Core and coils of an oil transformer are lifted out together with the tank cover. Two hangers, one near each end, join the cover to the tie rods of the core.

For each hanger:

- Tie rods: two, M12, vertical, 176 mm apart. Nuts with 26 mm flanges grip the hanger from below and above.
- Cover: mild steel, its flat underside 277 mm above the lower nuts' seat.
- Passage: the hanger goes down through the tank's opening with the cover fitted. The opening ends in a half circle of 192 mm radius, whose centre lies 130 mm from the line of the rods, toward the tank's middle.
- Load: core and coils, estimated at 350 kg, on four rods: 350 x 9.81 / 4 = 860 N a rod.
- It stays in mineral oil.
- Demand: 400 a year.

Each hanger is a U bent from 31.75 x 4.76 mm flat bar. Its foot takes both rods and its two legs end on the cover. Mild steel bends cold and can be welded to the cover. In oil it needs no coating.

The legs' place is the main choice. Their middles stand 28 mm outside the rods. Further in, the nuts would soon ride up the bend: their flanges end 6.6 mm short of it now. Further out, the legs would hit the tank: their outer corners pass the round end of the opening by only 4 mm.

Keeping the legs close to the rods also keeps the bending of the foot low, and the welded legs take a share of it. The foot still needs a proof load, because the holes weaken it.

The holes are 13.5 mm for the M12 rods. The legs reach 277 mm above the foot's underside, to the cover.

The part in OpenSCAD (millimetres):

```openscad
// Core hanger.

$fn = 96;

IN = 25.4;
PL5 = 4.76;
PL8 = 7.94;
CLEAR_12 = 13.5;
BEARER_W = 4 * IN;
TUB_H = 115;
WALL_H = 730;
COLLAR_H = 50;
GASKET_SET = 5;
RIM_Z = TUB_H + WALL_H + COLLAR_H;
COVER_Z = RIM_Z + PL8 + GASKET_SET;
COIL_H = 265;
RING_T = 12;
BLOCK_H = 30;
PRESS_Z = COIL_H / 2 + RING_T + BLOCK_H;  // clamp faces, from the coils' middle
TIE_ROD_X = 88;
FOOT_H = 40;
FOOT_Z = 8.8;
COIL_Z = FOOT_Z + FOOT_H + BEARER_W + PRESS_Z;
CLAMP_TOP = COIL_Z + PRESS_Z + BEARER_W;
HANGER_W = 1.25 * IN;
HANGER_Z = CLAMP_TOP + 30;  // jack nuts set the hangers to the measured depth of the tank, within 6 either way
BEND_R = 6;  // inside the bends
eps = 0.01;

x = TIE_ROD_X + 28;
top = COVER_Z - HANGER_Z;

// A rectangle from bottom to top, its two lower corners rounded by r.
module trough(half_w, bottom, top, r) {
    hull() {
        for (side = [-1, 1])
            translate([side * (half_w - r), bottom + r])
                circle(r);
        translate([-half_w, top - 1])
            square([2 * half_w, 1]);
    }
}

// The edge view of the strip, bent up at both ends.
module bent() {
    difference() {
        trough(x + PL5 / 2, 0, top, BEND_R + PL5);
        trough(x - PL5 / 2, PL5, top + eps, BEND_R);
    }
}

difference() {
    rotate([90, 0, 0])
        linear_extrude(HANGER_W, center = true)
            bent();
    for (side = [-1, 1])
        translate([side * TIE_ROD_X, 0, -eps])
            cylinder(d = CLEAR_12, h = PL5 + 2 * eps);
}
```
